Twelve slots in each motor's stator need insulating between copper wire and steel, with a 670 V link behind the winding: 36,000 pieces a year.

Each slot runs straight through a 36 mm stack. Measured from the motor's axis, the mouth is 1.8 wide at 25.6. The slot then opens to 5.97 wide at 26.6, and its flanks spread to 10.74 at the floor, at 35.5, where the corners have 0.8 radius. At both ends a moulded insulator carries the same slot on for 3.5 mm and then steps in by 0.3 along each tooth, so the free length is 43. Wire must stay more than 3 mm from steel along any surface.

The part goes in from one end before winding, and before the insulator at that end is fitted. The needle then lays wire against it, and a wedge is pushed in under the tooth tips afterwards. Resin finally fills the slot.

Film gives the most room for copper, so I use a 0.25 mm laminate of PET film and fleece, laser cut flat and folded hot over a form.

It is one U with its back on the slot floor and a leg on each tooth. The legs end in lips 1.8 long, folded in under the tooth tips. These hold the liner in place while the needle works, cover the steel there and give the wedge something to bear on.

The length is 42.6: it stands 3.3 out of the stack at each end, which keeps the path from wire to steel above 3 mm, and still leaves 0.4 in the 43 available.

The folds have 0.6 inside radius, 0.85 outside, so they clear the 0.8 corners of the slot instead of riding up on them. 0.03 of play to the steel lets the piece slide in.

The part in FreeCAD (millimetres):

```python
"""Slot liner. A U of film with two lips under the tips of the teeth; its back lies on z = 0, its length along y."""

from math import atan2, cos, degrees, radians, sin, tan
import FreeCAD as App
import Part
from FreeCAD import Vector

SHEET, LAMINATIONS = 0.5, 72  # with its varnish; the stator is stacked to height within half a sheet, so the count may vary
STACK = SHEET * LAMINATIONS
SLOTS = 12
TOOTH_W = 8
SLOT_FLOOR = 35.5
SLOT_MOUTH = 1.8
TIP_TOP = 25.6
TIP_ROOT = 26.6
SLOT_ANGLE = 360 / SLOTS
LINER_T, LINER_R, LINER_PLAY, LINER_LIP, LINER_PROUD = 0.25, 0.6, 0.03, 1.8, 3.3


def slot_half_width(x):
    """Half the width of a slot, x from the axis; the teeth have parallel sides."""
    return x * tan(radians(SLOT_ANGLE / 2)) - TOOTH_W / 2 / cos(radians(SLOT_ANGLE / 2))


def fold_room(angle):
    """From a corner of the slot to where the liner's fold begins."""
    return (LINER_R + LINER_T + LINER_PLAY) * tan(radians(angle / 2))


LINER_FOLD = 90 + SLOT_ANGLE / 2
LIP_FOLD = degrees(atan2(slot_half_width(TIP_ROOT) - SLOT_MOUTH / 2, TIP_ROOT - TIP_TOP)) - SLOT_ANGLE / 2
LINER_L = STACK + 2 * LINER_PROUD
LINER_FLAT = slot_half_width(SLOT_FLOOR) - fold_room(LINER_FOLD)
LINER_LEG = (SLOT_FLOOR - TIP_ROOT) / cos(radians(SLOT_ANGLE / 2)) - fold_room(LINER_FOLD) - fold_room(LIP_FOLD)


def along(angle):
    """Unit vector in the XZ plane, at an angle from x."""
    return Vector(cos(radians(angle)), 0, sin(radians(angle)))


back = Vector(0, -LINER_L / 2, LINER_T + LINER_R)
fold = back + Vector(LINER_FLAT, 0, 0)  # centres of the two bends
knee = fold + along(LINER_FOLD) * LINER_LEG
lip = knee + along(LINER_FOLD + LIP_FOLD) * LINER_LIP


def film_side(r):
    """Edges of one side of the film, from the middle of the back to the lip; r is its bend radius."""
    fold_start = fold + along(-90) * r
    fold_mid = fold + along(LINER_FOLD / 2 - 90) * r
    fold_end = fold + along(LINER_FOLD - 90) * r
    knee_start = knee + along(LINER_FOLD - 90) * r
    knee_mid = knee + along(LINER_FOLD + LIP_FOLD / 2 - 90) * r
    knee_end = knee + along(LINER_FOLD + LIP_FOLD - 90) * r
    return [
        Part.LineSegment(back + along(-90) * r, fold_start).toShape(),
        Part.Arc(fold_start, fold_mid, fold_end).toShape(),
        Part.LineSegment(fold_end, knee_start).toShape(),
        Part.Arc(knee_start, knee_mid, knee_end).toShape(),
        Part.LineSegment(knee_end, lip + along(LINER_FOLD + LIP_FOLD - 90) * r).toShape(),
    ]


def across(point, angle):
    """Edge through the thickness of the film."""
    return Part.LineSegment(point + along(angle) * (LINER_R + LINER_T), point + along(angle) * LINER_R).toShape()


outside = film_side(LINER_R + LINER_T)
inside = film_side(LINER_R)
lip_end = across(lip, LINER_FOLD + LIP_FOLD - 90)
middle = across(back, -90)

profile = Part.Face(Part.Wire(outside + [lip_end] + inside[::-1] + [middle]))
half = profile.extrude(Vector(0, LINER_L, 0))
liner = half.fuse(half.mirror(Vector(0, 0, 0), Vector(1, 0, 0))).removeSplitter()

result = liner
Part.show(result)
```
